We need a closure for the outer end of a drone's arm, to keep rain and dirt out and cover the sawn edge. The arm is a 20 mm square tube with 1 mm walls, so its bore is 18 mm. Its end is cut 30° off square, with the top edge the longer. Nothing else touches the closure and it carries no load beyond a knock in handling.

It lives outdoors in sun and rain, and it should carry on the tube's outline without a step. The first obstruction inside the tube is about 15 mm in from the shorter edge. Each aircraft has four arms, which makes 400 a year.

With no load to carry, the cap only has to fit, stay in and stand sunlight. ASA suits that, and printing makes the slanted shape without a tool.

The face is drawn 20 mm wide and 20 / cos 30° = 23.1 mm long, to match the slanted cut, and 2 mm thick. The slant gives it two sharp edges. The one at the tube's upper, longer edge (-y in the program) is exposed, so it is cut back blunt. The one at the lower, shorter edge (+y) stays whole, because it lies flush against the tube's end, where it is not exposed. Cutting it back by 0.4 mm would leave a 0.35 mm step and bare a 0.4 mm strip of the sawn edge. A hollow plug with 1.5 mm walls reaches 6 mm into the tube. It is 17.6 mm square, 0.2 mm clear on each side, which leaves room for glue, and its end has a 0.3 mm chamfer to start it.

The plug leans 30° from square to the face so that it goes in straight along the arm. Printed with the face flat on the bed, that lean needs no support. Fine 0.15 mm layers keep the slanted sides smooth enough to slide in.

The model, in CadQuery:

```python
"""Tip cap. Its face lies in XY; the plug leans by the arm's rake."""

from math import cos, radians, sin
import cadquery as cq

FIT = 0.2  # play a side on printed pieces
ARM = 20
ARM_WALL = 1
TIP_RAKE = 30
PLUG_SIDE = ARM - 2 * ARM_WALL - 2 * FIT
CAP_FACE = 2

lean, stretch = cq.Vector(0, sin(radians(TIP_RAKE)), cos(radians(TIP_RAKE))), 1 / cos(radians(TIP_RAKE))


def rounded_rect(side, radius):
    wire = cq.Workplane("XY").rect(side, side * stretch).val()
    return wire.fillet2D(radius, wire.Vertices())


face = cq.Solid.extrudeLinear(rounded_rect(ARM, 0.6), [], lean * (-CAP_FACE * stretch))
plug = cq.Solid.extrudeLinear(rounded_rect(PLUG_SIDE, 1), [rounded_rect(PLUG_SIDE - 3, 1)], lean * 6)

# blunts the exposed edge; the other lies flush on the tube
beyond = (
    cq.Workplane("XZ", origin=(0, -(ARM * stretch / 2 + 0.6), 0))
    .rect(2 * ARM, 2 * ARM)
    .extrude(ARM)
)

cap = cq.Workplane(obj=face).cut(beyond).union(cq.Workplane(obj=plug))
cap = cap.newObject(cap.faces(">Z").val().outerWire().Edges()).chamfer(0.3)

result = cap
```
